Design the arm that joins an analyzer's hood to its hinge; each hood has two, so 1,000 are made a year. From the pin's axis, the flat underside of the hood's steel beam lies 5.5 mm lower and spans 45 to 75 mm to the front, and a steel sheet passes 9.5 mm above the axis. The pin's bush is 10 mm in outside diameter and 12 mm long. With the hood open 76°, a 6 mm dowel in the arm, 20 mm behind the axis, must land on the fixed bracket alongside. A push on the open hood then puts 50 N m into each arm.

The arm carries bending in one plane, so a flat profile does it: 12 mm S235 plate, cut by laser, with the two holes reamed. The thickness is the bush's length. Mild steel welds directly to the beam, and powder coating follows.

The foot is 19 mm wide and stands wholly under the beam. From there the arm curves down to 44 mm below the axis and up to the pin, with inner radii of 18 mm. The eye has a radius of 9 mm, which leaves 0.5 mm under the sheet.

The upright below the eye takes the whole moment on 18 x 12 mm: 50,000 / (12 x 18² / 6) = 77 MPa, a third of yield, and more at the 2 mm corner under the heel. A heel behind the eye holds the dowel. At 20 mm from the axis it takes 2.5 kN, which presses on the 6 x 12 mm hole with 35 MPa on average, and with far more at its mouth, because the load sits beside the arm.

The part in FreeCAD (millimetres):

```python
"""Hinge arm. Curves from under the hood's beam back to the pin; a dowel in its heel lands on the bracket when the hood is open."""

import math

import FreeCAD as App
import Part
from FreeCAD import Vector

SHELL = 3
HOOD_HINGE = (688, 1188)
HOOD_TOP = 1203


def outline(points, x):
    """A face through (u, v) or (u, v, corner radius)."""
    corners = [Vector(x, p[0], p[1]) for p in points]
    ends, arcs = [], []
    for k, p in enumerate(points):
        here = corners[k]
        a = (corners[k - 1] - here).normalize()
        b = (corners[(k + 1) % len(points)] - here).normalize()
        if len(p) > 2 and p[2]:
            half = a.getAngle(b) / 2
            start = here + a * (p[2] / math.tan(half))
            end = here + b * (p[2] / math.tan(half))
            middle = here + (a + b).normalize() * (p[2] / math.sin(half) - p[2])
            ends.append((start, end))
            arcs.append(Part.Arc(start, middle, end).toShape())
        else:
            ends.append((here, here))
            arcs.append(None)
    edges = []
    for k in range(len(ends)):
        if (ends[k - 1][1] - ends[k][0]).Length > 1e-6:
            edges.append(Part.makeLine(ends[k - 1][1], ends[k][0]))
        if arcs[k]:
            edges.append(arcs[k])
    return Part.Face(Part.Wire(edges))


HOOD_BEAM_Y = HOOD_HINGE[0] - 60
HINGE_ARM_T = 12
HINGE_EYE = 9
HINGE_HEEL = 20
HINGE_STOP_D = 6
BAR_T = 2.5
HOOD_BEAM = (30, 15)

eye, foot = HINGE_EYE, HOOD_TOP - SHELL - BAR_T - HOOD_BEAM[1] - HOOD_HINGE[1]
front, heel = HOOD_BEAM_Y - HOOD_HINGE[0] - 10, HINGE_HEEL + 8
plan = [
    (front, foot),
    (front, -44, 36),
    (eye, -44, 32),
    (eye, -eye + 1, 2),
    (heel, -eye + 1, 6),
    (heel, eye, 6),
    (-eye, eye, eye),
    (-eye, -25, 18),
    (front + 19, -25, 18),
    (front + 19, foot),
]
part = outline(plan, -HINGE_ARM_T / 2).extrude(Vector(HINGE_ARM_T, 0, 0))
for d, y in [(10, 0), (HINGE_STOP_D, HINGE_HEEL)]:
    part = part.cut(Part.makeCylinder(d / 2, 2 * HINGE_ARM_T, Vector(-HINGE_ARM_T, y, 0), Vector(1, 0, 0)))

result = part
Part.show(result)
```
